- The lower return wheel of a hoist belt on a palletizer's mast.
- Belt: 50 mm wide, 4.5 mm thick with its teeth, 10 mm pitch, teeth 2.5 mm high facing the wheel, wrapped half a turn. It must not wander off sideways.
- The driven pulley above measures 151 mm over its teeth. Both strands should run close to parallel.
- Datum: the centre of a fixed 20 mm axle. Two ball bearings, 20 x 42 x 12 mm, sit on it with their outer faces 58 mm apart. Between them the axle has a 24 mm collar.
- The mast's walls are 226 mm apart inside. At the front their flanges leave a gap of 120 mm, and the wheel reaches out through it.
- Load 3.5 kN from belt tension; belt speed up to 1.2 m/s.
- Card dust, indoors. One per machine, twelve machines a year.

A plain running face is enough, because this wheel only returns the belt and transmits nothing. It measures 146 mm, 5 mm less than the pulley above. The belt rides here on its tooth tips, so on a 151 mm face each strand would sit 2.5 mm further out than at the top. At 146 mm both strands run parallel.

Rims 2 mm wide and 5.5 mm high, 157 mm across, stand at both ends. They leave 54 mm for the 50 mm belt. On its tooth tips the belt stands 4.5 mm above the face. Rims 3 mm high would end 1.5 mm below its back, and it could climb over them; these stand 1 mm above it.

Each bearing carries 1.75 kN. The load stays still while the wheel turns, so the outer rings would creep in a loose seat. The seats are therefore 41.97 mm, a press fit. A 37 mm bore between them leaves 2.5 mm shoulders for the rings and clears the axle's collar by 6.5 mm.

Turned from 6061 bar and black anodised, the solid wheel weighs about 2.5 kg. It stays at the mast's foot, so the hoist never lifts it.

CAD program (build123d, mm):

```python
"""Lift idler."""

from build123d import *

LIFT_PULLEY = 151
TOOTH_H = 2.5
BEARING_OD = 42
BEARING_B = 12
LIFT_IDLER_W = 58
IDLER_RIM = 2
IDLER_BORE = 37
BEARING_SEAT = BEARING_OD - 0.03
d = LIFT_PULLEY - 2 * TOOTH_H  # the belt rides on its tooth tips
width = LIFT_IDLER_W
rim = 5.5  # 1 mm above the belt's back

with BuildPart() as part:
    Cylinder(d / 2, width)
    if rim:
        with Locations((0, 0, (width - IDLER_RIM) / 2), (0, 0, (IDLER_RIM - width) / 2)):
            Cylinder(d / 2 + rim, IDLER_RIM)
    with Locations((0, 0, (width - BEARING_B) / 2), (0, 0, (BEARING_B - width) / 2)):
        Cylinder(BEARING_SEAT / 2, BEARING_B, mode=Mode.SUBTRACT)
    chamfer(part.edges().filter_by(lambda e: e.geom_type == GeomType.CIRCLE and abs(e.radius - BEARING_SEAT / 2) < 0.01 and abs(e.center().Z) > width / 2 - 1), 0.5)
    Cylinder(IDLER_BORE / 2, width, mode=Mode.SUBTRACT)

result = part.part
```
